At each corner of an air cylinder's end cover, one fastener has two jobs: it tightens an M6x1 tie rod coming from inside, and it offers an M6x1 thread to the customer's mounting screw coming from outside.

Depths from the mounting face: the cover's hole is 10.5 mm wide down to 6, then 7.7 mm wide down to 27.5. The tie rod's end stands at 14.5, with 10 mm of thread. The screw reaches 12.

Nothing may stand above the mounting face, and a tool can reach in only from there. The mounting screw should clamp the fastener to the customer's plate. Tightening torque is 5 N·m, which gives 4.2 kN. There are eight in a cylinder, 160,000 a year.

I make it a headed sleeve, threaded right through below its socket. At 160,000 a year it is cold-headed from 23MnB4, then tapped, hardened and zinc-plated.

The head is 10.3 x 6 mm, so it fills the counterbore and lies flush. Its underside bears on about 30 mm² of the cover: 4,200 / 30 = 140 MPa.

The 7.6 mm shank ends at 22 mm, which puts 7.5 mm of thread on the tie rod. Its wall is only 0.8 mm over the thread: 17 mm², or about 245 MPa, hence the hardening.

The hexagon socket is 6.1 mm across flats and 4 mm deep. It takes a 6 mm key, and the mounting screw passes through it to 8 mm of thread.

CAD program (FreeCAD, mm):

```python
"""Sleeve nut. Bears under its head; takes the tie rod in the shank and an M6 mounting screw through the hexagon socket."""

import math

import FreeCAD as App
import Part
from FreeCAD import Vector

SMALL_BREAK = 0.2
NUT_SEAT_D = 10.5
TIE_HOLE_D = 7.7
NUT_SEAT_Z = 6
TIE_THREAD = 6
SLEEVE_HEAD_D, SLEEVE_HEAD_L = NUT_SEAT_D - 0.2, NUT_SEAT_Z  # flush: a mounting screw clamps the head to the bracket and doesn't load the tie rod
SLEEVE_D, SLEEVE_L = TIE_HOLE_D - 0.1, 22  # 0.1 of play in the cover's narrow hole
SLEEVE_KEY, SLEEVE_KEY_L = 6.1, 4  # for a 6 mm key

head = Part.makeCylinder(SLEEVE_HEAD_D / 2, SLEEVE_HEAD_L)
head = head.makeChamfer(SMALL_BREAK, [e for e in head.Edges if isinstance(e.Curve, Part.Circle)])

shank = Part.makeCylinder(SLEEVE_D / 2, SLEEVE_L)
shank = shank.makeChamfer(SMALL_BREAK, [e for e in shank.Edges if e.CenterOfMass.z > SLEEVE_L - 0.01])

nut = head.fuse(shank).removeSplitter()
nut = nut.cut(Part.makeCylinder(TIE_THREAD / 2, SLEEVE_L))

key_r = SLEEVE_KEY / 2 / math.cos(math.pi / 6)  # to the corners
corners = [Vector(key_r * math.cos(i * math.pi / 3), key_r * math.sin(i * math.pi / 3), 0) for i in range(6)]
socket = Part.Face(Part.makePolygon(corners + corners[:1])).extrude(Vector(0, 0, SLEEVE_KEY_L))
nut = nut.cut(socket)

result = nut
Part.show(result)
```
